- Carries a belt pulley and takes up to 800 Nm from twenty sprung balls, which must leave it on overload and return in one phase only.
- z = 0 is the pulley end. Pulley: bore 90 H7 with 1 mm chamfer, seated at z = 9; six M10 screws on a 110 circle enter 12.
- Two rows of 6 mm bearing balls, 79 circle, z = 11.1 and 30.2, 45° contact, back to back. A race ring of 84.8 fills the mouth to z = 8.
- Drive balls: 8 mm, 113 circle, centres z = 34.85 engaged and 36.85 released, in holes with 0.03 play, at 0, 31, 44, 56, 78, 91, 118, 131, 144, 156, 187, 200, 225, 247, 259, 274, 287, 308, 325, 343°. No backlash allowed.
- The hub's collar starts at z = 33.3; a skirt of 126.6 bore ends at z = 30.
- Thrust 10.4 kN, belt pull 5 kN. Greased. 400 a year.

Balls press on small spots here, so the seats and raceways need a hard skin over a tough body: 20MnCr5, turned from hollow bar, case hardened and ground. The pilot has only 2.4 mm of wall outside the raceway bore and is left tough.

Each seat is a 90° cone with a small grease pocket. Alternate seats are shifted 0.015 mm forwards and backwards, half the play, so the balls lean on opposite hole walls and the drive has no slack. A 2 mm crest radius leads out of each seat into a groove of 4.3 mm radius, 0.15 mm deep, so a released ball meets no edge. One sinker electrode finishes seats, crests and groove after hardening, which removes the distortion.

The raceways have a 3.2 mm radius for balls of 3 mm radius, with a 78 mm land between them. A 126 mm step, 4 mm long, reaches under the skirt to keep dirt out. The screw holes are tapped 14.5 mm deep.

CAD program (CadQuery, mm):

```python
"""Output flange."""

import cadquery as cq
from math import asin, cos, degrees, radians, sin, tan

BREAK = 0.5
M10 = 10
M10_CORE = 8.5
BALL_D, BALL_CIRCLE, STROKE = 8, 113, 2
BALL_ANGLES = (0, 31, 44, 56, 78, 91, 118, 131, 144, 156, 187, 200, 225, 247, 259, 274, 287, 308, 325, 343)
CAGE_HOLE_D = 8.03
SEAT_SHIFT = degrees((CAGE_HOLE_D - BALL_D) / BALL_CIRCLE)
SEAT_ANGLES = [angle + SEAT_SHIFT * (-1) ** k for k, angle in enumerate(BALL_ANGLES)]
RUNWAY_R, RUNWAY_DEPTH = 4.3, 0.15  # groove from seat to seat, which spreads each ball's load
SEAT_D = BALL_D / sin(radians(45)) - BALL_D + 2 * (STROKE + RUNWAY_DEPTH)  # the 90 degree cone, at the flange's face
CREST_R = 2  # the groove turns down over this radius into each seat's flank, so that no ball meets an edge
CREST_RUN = SEAT_D / 2 - RUNWAY_DEPTH + CREST_R * tan(radians(45 / 2))  # from a seat's axis to the top of its ramp
CREST_TURN = degrees(asin(2 * CREST_RUN / BALL_CIRCLE))
CREST_LEAN = 5.5  # the ramps lean, so that they follow the ball circle
POCKET_D, POCKET_DEPTH = 3, 3.5  # grease pocket under each seat
ROW_BALL_D = 6
ROW_CIRCLE = 79
RACE_R = 3.2
RACE_SPAN = RACE_R - (RACE_R - ROW_BALL_D / 2) * cos(radians(45))  # from a ball's centre to a raceway's walls
OUTER_RACE_D = ROW_CIRCLE + 2 * RACE_SPAN
RACE_RING_W = 8
SHIM_T = 0.5
CLIP_T = 2.5
PILOT_D, PILOT_W = 90, 9  # h7, centres the pulley
FLANGE_D, FLANGE_W = 130, 20
STEP_W, LAND_D = 4, 78  # labyrinth step under the skirt, and the bore between the raceways
PULLEY_CIRCLE, PULLEY_SCREWS, PULLEY_START = 110, 6, 52  # clear of the seats
PULLEY_TAP, PULLEY_DRILL = 14.5, 17  # for M10 class 12.9 screws that enter 12
FLANGE_L = PILOT_W + FLANGE_W + STEP_W
COLLAR_D = 126
COLLAR_GAP = 0.3
# Places from here to INNER_ROW_Z count from the hub's end, which stands 7.5 mm out from the flange's z = 0
CLIP_Z = 4.5  # start of the groove in the hub for the circlip that holds the race ring
FLANGE_Z = CLIP_Z + CLIP_T + SHIM_T  # the race ring is flush with the pilot
SEAT_Z = FLANGE_Z + FLANGE_L
COLLAR_Z = SEAT_Z + COLLAR_GAP
OUTER_ROW_Z, INNER_ROW_Z = FLANGE_Z + RACE_RING_W + RACE_SPAN, COLLAR_Z - RACE_SPAN
OUTER_FLOOR, INNER_FLOOR = OUTER_ROW_Z + RACE_SPAN - FLANGE_Z, INNER_ROW_Z - RACE_SPAN - FLANGE_Z  # in the flange


def half_section(*corners):
    """A turned piece's half section, from corners given as (diameter, z)."""
    return cq.Workplane("XZ").polyline([(d / 2, z) for d, z in corners]).close()


def circles(piece, *corners):
    """The edges of a turned piece at corners given as (diameter, z)."""
    return piece.edges("%CIRCLE").filter(
        lambda edge: any(abs(2 * edge.radius() - d) + abs(edge.Center().z - z) < 1e-3 for d, z in corners))


def around(radius, angles):
    """Places on a circle about Z, each with its x pointing outward."""
    return [cq.Location((0, 0, 0), (0, 0, 1), angle) * cq.Location((radius, 0, 0)) for angle in angles]


def blind_m10(tap, drill):
    """What a 140 degree drill and an M10 tap take out, from z = 0 down."""
    return half_section(
        (0, 0), (M10, 0), (M10, -tap), (M10_CORE, -tap - 1), (M10_CORE, -drill), (0, -drill - M10_CORE / 2 / tan(radians(70)))
    ).revolve(360, (0, 0), (0, 1))


def runway(start, end):
    """What is taken out between the seats at two angles, with the flange's face at z = 0: a groove with a ramp at each end."""
    lean = radians(CREST_LEAN)
    plane = cq.Plane((BALL_CIRCLE / 2, 0, RUNWAY_R - RUNWAY_DEPTH), (cos(lean), 0, -sin(lean)), (0, -1, 0))
    crest = cq.Workplane(plane)
    first, last = start + CREST_TURN, end - CREST_TURN
    axis = [plane.toLocalCoords(cq.Vector(0, 0, z)).toTuple() for z in (0, 1)]
    groove = crest.circle(RUNWAY_R).revolve(last - first, *axis).rotate((0, 0, 0), (0, 0, 1), first)
    for angle, way in (last, 1), (first, -1):
        ramp = crest.circle(RUNWAY_R).revolve(45, (0, -CREST_R - RUNWAY_R), (-way, -CREST_R - RUNWAY_R))
        groove = groove.union(ramp.rotate((0, 0, 0), (0, 0, 1), angle))
    return groove


shoulder = PILOT_W + FLANGE_W
screw_hole = blind_m10(PULLEY_TAP, PULLEY_DRILL).rotate((0, 0, 0), (1, 0, 0), 180)
screw_holes = (
    cq.Workplane("XY", origin=(0, 0, PILOT_W))
    .polarArray(PULLEY_CIRCLE / 2, PULLEY_START, 360, PULLEY_SCREWS)
    .eachpoint(lambda place: screw_hole.val().moved(place), True)
)
runways = cq.Workplane("XY").newObject(
    [runway(start, end).val() for start, end in zip(SEAT_ANGLES, [*SEAT_ANGLES[1:], SEAT_ANGLES[0] + 360])])

flange = half_section(
    (OUTER_RACE_D, 0), (PILOT_D, 0), (PILOT_D, PILOT_W), (FLANGE_D, PILOT_W), (FLANGE_D, shoulder),
    (COLLAR_D, shoulder), (COLLAR_D, FLANGE_L), (OUTER_RACE_D, FLANGE_L), (OUTER_RACE_D, INNER_FLOOR),
    (LAND_D, INNER_FLOOR), (LAND_D, OUTER_FLOOR), (OUTER_RACE_D, OUTER_FLOOR)
).revolve(360, (0, 0), (0, 1))
flange = circles(flange, (OUTER_RACE_D, OUTER_FLOOR), (OUTER_RACE_D, INNER_FLOOR)).fillet(RACE_R)
flange = circles(flange, (PILOT_D, PILOT_W), (COLLAR_D, shoulder)).fillet(BREAK)
flange = circles(flange, (OUTER_RACE_D, 0), (PILOT_D, 0), (FLANGE_D, PILOT_W), (FLANGE_D, shoulder),
                 (COLLAR_D, FLANGE_L), (OUTER_RACE_D, FLANGE_L)).chamfer(BREAK)
flange = (
    flange.copyWorkplane(cq.Workplane("XY", origin=(0, 0, FLANGE_L)))
    .pushPoints(around(BALL_CIRCLE / 2, SEAT_ANGLES))
    .cskHole(POCKET_D, SEAT_D, 90, POCKET_DEPTH)
    .cut(runways.translate((0, 0, FLANGE_L)))
    .cut(screw_holes)
)

result = flange
```
